Design the piece that carries a 250 fan wheel on its motor's shaft at 2800 r/min and passes on 1.26 N·m, or twice that at starting. From the shaft's shoulder at z = 0 the shaft is 14 in diameter and 30 long, with a key 5 wide that stands 2 proud from z = 5 to 25, and an M5 thread in its end for a screw with a 20 washer; the wheel's disc, 2 thick in 5052 aluminium and bored 40.2, has its motor-side face at z = 14 and stays on for good. Up to z = 2.5 the piece turns in a recess of 50 diameter, bolt heads outside a 73 diameter reach z = 7, the air is at 5 to 40 °C, and 480 are needed a year.

Since the disc is 5052 aluminium and never comes off, the hub is aluminium too, 6061-T6, and the two are TIG-welded. It is a round part with a true bore, so it is turned from bar and reamed, then balanced with its wheel.

- Length 30.5: half a millimetre more than the shaft, so the end washer clamps the hub against the shoulder and does not bottom on the shaft.
- Body 40: it runs 5 clear in the recess and centres the disc with 0.1 a side.
- Collar 64 x 5, from z = 9 to 14: it gives the disc a seat about 12 wide to stand square on, and stays inside the circle of the bolt heads.
- Keyway 5 wide, 2.3 deep: at starting the key presses with 2.52 / 0.007 = 360 N on 2 x 20 mm², or 9 MPa. It runs right through, so it can be broached.

A 0.5 chamfer at the bore's motor end leads the hub onto the shaft.

CAD program (FreeCAD, mm):

```python
"""Wheel hub."""

import FreeCAD as App
import Part
from FreeCAD import Vector

MOTOR_SHAFT = 14
MOTOR_KEY = 5
WHEEL_Z = 14
HUB_D = 40
HUB_L = 30.5
HUB_COLLAR, HUB_COLLAR_T, HUB_KEYWAY = 64, 5, MOTOR_SHAFT / 2 + 2.3


def block(xs, ys, zs):
    return Part.makeBox(xs[1] - xs[0], ys[1] - ys[0], zs[1] - zs[0], Vector(xs[0], ys[0], zs[0]))


def rod(d, z0, z1):
    return Part.makeCylinder(d / 2, z1 - z0, Vector(0, 0, z0))


def rims(shape, d, z):
    """Circular edges of diameter d at height z."""
    return [
        e
        for e in shape.Edges
        if isinstance(e.Curve, Part.Circle)
        and abs(e.Curve.Radius - d / 2) < 1e-4
        and abs(e.Curve.Center.z - z) < 1e-4
    ]


piece = rod(HUB_D, 0, HUB_L).fuse(rod(HUB_COLLAR, WHEEL_Z - HUB_COLLAR_T, WHEEL_Z)).removeSplitter()
piece = piece.makeChamfer(0.5, rims(piece, HUB_D, 0) + rims(piece, HUB_D, HUB_L))
piece = piece.cut(rod(MOTOR_SHAFT, 0, HUB_L))
piece = piece.makeChamfer(0.5, rims(piece, MOTOR_SHAFT, 0))
piece = piece.cut(block((0, HUB_KEYWAY), (-MOTOR_KEY / 2, MOTOR_KEY / 2), (0, HUB_L)))  # keyway, DIN 6885

result = piece.removeSplitter()
Part.show(result)
```
